Each left foot of a toy dog has a plate that carries the wheel's bearing; in front it also holds the drive motor. One design serves both feet: 400,000 a year.

Datum: wheel axis and the tyre's middle plane, x to the tail, y up, z outward, mm.

- Wheel: turns round the plate; bore radius 21.
- Hub: shoulder at z = −3.7, then a journal tapering from 6.0 to 5.76 at z = 8.8.
- Motor: can 10 × 12 × 15, flats facing the wheel axis, on radius 10.6 at 195°; face boss 4 wide; M1.6 holes 4.5 to each side.
- Gear pins: 1.5 thick, ending at z = −1, on radius 10.6 at 148°, 102° and 55°. The last bears most, about 8 N. The outer faces of their gears lie at z = −3.7, −6.1 and −8.5, in that order, and the plate must keep the gears from sliding outward.
- Leg: four screw posts end at z = −9 on radius 18, at 170°, 80°, −10° and −100°; a 3.2 socket on radius 13.5 at −55°.
- Motor plug 4.25 × 3.2 and two 0.9 leads must pass.

The wheel's load acts in the tyre's plane, so the bearing should reach to both sides of it. A tube through the plate gives 11.9 mm of bore, from z = −3.5 to 8.4, tapered like the journal with 0.1 mm of play.

The plate is a disc of 20.4 mm radius and 1.5 mm thickness, so the wheel's rim turns clear of it. The motor stands on its outer side, inside the wheel, in a socket 7 mm deep.

Three pins cannot all fit tight holes. The most loaded one gets a round hole with 0.02 mm of play, the first a slot that points to it, and the middle one 0.2 mm of room. A 3 mm dowel reaches down to z = −10.5 and leads the plate onto the pins at assembly. Sleeves round the pins end 0.1 mm short of the gears and keep them at their levels; the two longer ones are open where the neighbouring gear passes.

Posts for the four screws, a 4.6 × 3.5 mm window for the plug and prongs for the leads complete it. All of them run along the axis, so an ABS moulding needs no slides.

CAD program (FreeCAD, mm):

```python
"""Left foot plate."""

import FreeCAD as App
import Part
from FreeCAD import Vector
import math

SMALL = dict(d=2.2, pilot=1.75, clear=2.4, well=4.7, boss=4.6)
PIN_DRAFT = 0.6
LEAD_IN = 0.4
ROUND = 0.75
MOTOR_WIRE = 0.9
PLUG_WINDOW = (4.6, 3.5, 0.4)  # passes a wheel motor's PicoBlade plug of 4.25 x 3.2
GATE_ROOM = 0.5
FOOT_SCREWS = [(18, angle) for angle in (170, 80, -10, -100)]
FOOT_POST = 9
FORK, FORK_GAP = (1.4, 3), 2 * MOTOR_WIRE + 0.1  # two such prongs hold a motor's leads
FOOT_PINION = dict(teeth=11, module=0.4, shift=0.3)
FOOT_WHEEL = dict(teeth=31, module=0.4, shift=-0.3)
FOOT_OUTPUT = dict(teeth=42, module=0.4, shift=-0.3)
FOOT_FIRST = -3.7
FOOT_FACE = 1.8
FOOT_GAP = 0.6
FOOT_LAYER = FOOT_FACE + FOOT_GAP
GEAR_GATE = 3.4  # how far from its axis a moulded gear is fed, on its plain face
FOOT_MOTOR_ANGLE, FOOT_MOTOR = 195, (10, 12, 15)  # size N20 can
MOTOR_SCREW, MOTOR_HOLES = dict(d=1.6, pilot=1.6, clear=1.8), 4.5  # its face has two holes M1.6, 9 apart; the one away from the gears is used
PLATE_R, PLATE_Z, PLATE_T = 20.3, -2, 1.5
FOOT_PIN = (1.5, 16)
FOOT_PIN_Z = -17
PIN_FIT, PIN_ROOM, PIN_SLOT = 0.02, 0.2, 0.4  # play of the round hole and across the slot; of those that have room; along the slot
FOOT_DOWEL = (13.5, -55)
DOWEL_D = 3
DOWEL_TIP = -10.5
WHEEL_JOURNAL = 6
WHEEL_BOSS = 9
FOOT_WIRES, FOOT_FORKS, FORK_TOP = (12.5, 0), [(12.5, -42), (12.5, -80)], 1.5
ORIGIN, X_AXIS, Z_AXIS = Vector(0, 0, 0), Vector(1, 0, 0), Vector(0, 0, 1)


def tan(angle):
    return math.tan(math.radians(angle))


def polar(r, angle):
    return r * math.cos(math.radians(angle)), r * math.sin(math.radians(angle))


def heading(at, toward):
    """The angle of the way from one place to another."""
    return math.degrees(math.atan2(toward[1] - at[1], toward[0] - at[0]))


def moved(shape, angle, at=(0, 0)):
    """The shape turned about z, then shifted to a place (x, y)."""
    return shape.rotated(ORIGIN, Z_AXIS, angle).translated(Vector(at[0], at[1], 0))


def outline(points, inset=0.0, z=0.0):
    """A closed wire through corners (x, y) or (x, y, radius), moved inward by inset."""
    corners = [Vector(p[0], p[1], z) for p in points]
    count = len(corners)
    hand = math.copysign(1, sum(corners[k - 1].cross(corners[k]).z for k in range(count)))
    runs = []
    for k in range(count):
        a = (corners[k] - corners[k - 1]).normalize()
        b = (corners[(k + 1) % count] - corners[k]).normalize()
        turn = math.atan2(a.cross(b).z, a.dot(b))
        inward = Vector(-(a + b).y, (a + b).x, 0).normalize() * hand
        corner = corners[k] + inward * (inset / math.cos(turn / 2))
        r = max(points[k][2] - inset * hand * math.copysign(1, turn), 0.2) if len(points[k]) > 2 else 0
        if r:
            leg, bulge = r * abs(math.tan(turn / 2)), r * (1 / math.cos(turn / 2) - 1)
            runs.append((corner - a * leg, corner + (b - a).normalize() * bulge, corner + b * leg))
        else:
            runs.append((corner,))
    edges = []
    for k, run in enumerate(runs):
        if len(run) > 1:
            edges.append(Part.Arc(*run).toShape())
        edges.append(Part.LineSegment(run[-1], runs[(k + 1) % count][0]).toShape())
    return Part.Wire(edges)


def oblong(length, width, radius=0.0, x=0.0, y=0.0):
    return [(x + a * length / 2, y + b * width / 2, *([radius] if radius else [])) for a, b in ((-1, -1), (1, -1), (1, 1), (-1, 1))]


def prism(points, z0, z1, draft=1.0, inset=0.0):
    """The outline raised from z0 to z1, narrowing on its way by the draft."""
    if not draft:
        return Part.Face(outline(points, inset, z0)).extrude(Vector(0, 0, z1 - z0))
    return Part.makeLoft([outline(points, inset, z0), outline(points, inset + abs(z1 - z0) * tan(draft), z1)], True, True)


def rooted(base, solid, radius=ROUND):
    """The plate and a solid that stands on it, with a fillet round the root."""
    both = base.fuse(solid).removeSplitter()
    root = [e for e in both.Edges if all(abs(v.Z - PLATE_Z) < 1e-3 and math.hypot(v.X, v.Y) < PLATE_R for v in e.Vertexes)]
    return both.makeFillet(radius, root)


def post(at, d, z0, z1, flare=0.0):
    """A round of diameter d at z0, which widens toward z1 by the flare."""
    length = abs(z1 - z0)
    (low, r_low), (_, r_high) = sorted([(z0, d / 2), (z1, d / 2 + length * tan(flare))])
    base = Vector(at[0], at[1], low)
    solid = Part.makeCone(r_low, r_high, length, base) if flare else Part.makeCylinder(d / 2, length, base)
    return solid.rotated(base, Z_AXIS, math.degrees(math.atan2(0.6, 0.8)))


def cored(at, d, mouth, floor):
    """A hole with the least draft, of diameter d half way down."""
    return post(at, d + abs(floor - mouth) * tan(PIN_DRAFT), mouth, floor, -PIN_DRAFT)


def lead_in(at, d, mouth, inward, size=LEAD_IN):
    """The chamfer of a hole that runs from its mouth up (1) or down (-1)."""
    return post(at, d - 0.2, mouth + inward * (size + 0.1), mouth - inward * 0.05, 45)


def upright(profile):
    """The face within corners (r, z), standing on the XZ plane."""
    return Part.Face(outline(profile)).rotated(ORIGIN, X_AXIS, 90)


def slotted(bore, at, toward):
    """Draws a bore of corners (r, z) out into a slot that points to the given place."""
    section = moved(upright([*bore, *((-r, z) for r, z in bore[::-1])]), 90, (-PIN_SLOT / 2, 0))
    half = moved(upright([(0, bore[0][1]), *bore, (0, bore[-1][1])]), 90)
    ends = [half.revolve(ORIGIN, Vector(0, 0, -way), 180).translated(Vector(way * PIN_SLOT / 2, 0, 0)) for way in (-1, 1)]
    slot = section.extrude(Vector(PIN_SLOT, 0, 0)).fuse(ends)
    return moved(slot, heading(at, toward), at)


def pin_ends(bore, datum, slot, free):
    """The three holes that take the ends of a train's pins. Bore: gives their corners (r, z) for a play."""
    def hole(at, play):
        corners = bore(play)
        return moved(turned([(0, corners[0][1]), *corners, (0, corners[-1][1])]), 10, at)

    return [hole(datum, PIN_FIT), slotted(bore(PIN_FIT), slot, datum), hole(free, PIN_ROOM)]


def half_sleeve(at, pin, z0, z1, toward):
    """Spaces a gear on its pin, and is open toward the teeth that pass by."""
    back = moved(prism(oblong(4, 8, 0, -2), z0, z1, -PIN_DRAFT), heading(at, toward), at)
    return post(at, pin + 2, z0, z1, PIN_DRAFT).common(back)


def fork(top, foot):
    """Two prongs that hold a pair of leads which run along y."""
    return [prism(oblong(*FORK, 0, side * (FORK_GAP + FORK[0]) / 2), foot, top, PIN_DRAFT) for side in (-1, 1)]


def turned(profile):
    """Corners (r, z) or (r, z, radius), revolved about z."""
    return upright(profile).revolve(ORIGIN, Z_AXIS, 360)


def pitch_radius(gear):
    return gear["teeth"] * gear["module"] / 2


FOOT_CIRCLE = pitch_radius(FOOT_OUTPUT) + pitch_radius(FOOT_PINION)
FOOT_STEP = 2 * math.degrees(math.asin((pitch_radius(FOOT_WHEEL) + pitch_radius(FOOT_PINION)) / 2 / FOOT_CIRCLE))
FOOT_MOTOR_AT, *FOOT_PINS = [polar(FOOT_CIRCLE, FOOT_MOTOR_ANGLE - k * FOOT_STEP) for k in range(4)]
MOTOR_SCREW_AT = tuple(a + b for a, b in zip(FOOT_MOTOR_AT, polar(MOTOR_HOLES, FOOT_MOTOR_ANGLE + 90)))
FOOT_GEAR_Z = [FOOT_FIRST - k * FOOT_LAYER for k in range(4)]


def can(flats, d, z0, z1, flare=0.0):
    """A motor's can: round, with two flats that face along x."""
    return post((0, 0), d, z0, z1, flare).common(prism(oblong(flats, 2 * d), z0, z1, -flare))


def make_left_foot_plate():
    back, bore, pin = PLATE_Z - PLATE_T, WHEEL_JOURNAL + 0.1, FOOT_PIN[0] / 2

    def seat(play):
        return [(pin + 0.31, FOOT_PIN_Z), (pin + 0.21, back + 0.1), (pin + play / 2, back + 0.4), (pin + play / 2, FOOT_PIN_Z + FOOT_PIN[1] + 0.5)]

    dowel = turned([(0, back + 0.5), (DOWEL_D / 2 + 0.08, back + 0.5), (DOWEL_D / 2, DOWEL_TIP + 0.8), (DOWEL_D / 2 - 0.5, DOWEL_TIP), (0, DOWEL_TIP)])

    disc = Part.makeCylinder(PLATE_R + 0.1, PLATE_T, Vector(0, 0, back))
    boss = post((0, 0), WHEEL_JOURNAL + 2.8, back, WHEEL_BOSS - 0.6, -0.6)
    wall = moved(prism(oblong(FOOT_MOTOR[1 - 1] + 2.8, FOOT_MOTOR[1] + 2.8, 4), back, 5), FOOT_MOTOR_ANGLE, FOOT_MOTOR_AT)
    plate = rooted(disc, boss).fuse(rooted(disc, wall)).removeSplitter()

    plate = plate.fuse([
        *(post(polar(*at), SMALL["boss"] - 0.3, -FOOT_POST, back + 0.5, 0.6) for at in FOOT_SCREWS),
        moved(dowel, 0, polar(*FOOT_DOWEL)),
        *(post(at, FOOT_PIN[0] + 2, PLATE_Z - 0.5, 0.6, -2) for at in FOOT_PINS),
        *(moved(prong, angle, polar(r, angle)) for r, angle in FOOT_FORKS for prong in fork(FORK_TOP, PLATE_Z - 0.5)),
    ]).removeSplitter()

    # a dish clears the vestige of the first gear's gate
    plate = plate.cut(post(FOOT_PINS[0], 2 * GEAR_GATE + 1.6, FOOT_GEAR_Z[0] + GATE_ROOM + 0.1, back - 0.1, 30))
    plate = plate.fuse([
        post(FOOT_PINS[0], FOOT_PIN[0] + 2, FOOT_GEAR_Z[0] + 0.1, PLATE_Z),
        *(half_sleeve(FOOT_PINS[k], FOOT_PIN[0] + 0.4, FOOT_GEAR_Z[k] + 0.1, back + 0.5, FOOT_PINS[k - 1]) for k in (1, 2)),
    ]).removeSplitter()
    plate = plate.cut(pin_ends(seat, FOOT_PINS[2], FOOT_PINS[0], FOOT_PINS[1]))

    plate = plate.cut([
        post((0, 0), bore, back, WHEEL_BOSS, -0.55),
        lead_in((0, 0), bore, back, 1, 0.3),
        moved(can(FOOT_MOTOR[0] + 0.15, FOOT_MOTOR[1] + 0.15, PLATE_Z, 8, 0.55), FOOT_MOTOR_ANGLE, FOOT_MOTOR_AT),
        post(FOOT_MOTOR_AT, 4.05, back - 1, 0),
        post(MOTOR_SCREW_AT, MOTOR_SCREW["clear"], back - 1, 0),
        moved(prism(oblong(*PLUG_WINDOW, 0, -FOOT_WIRES[0]), back - 1, 0, 0), 90),
        *(cored(polar(*at), SMALL["pilot"], -FOOT_POST - 1, PLATE_Z - 1) for at in FOOT_SCREWS),
    ])
    return plate.removeSplitter()


result = make_left_foot_plate()
Part.show(result)
```
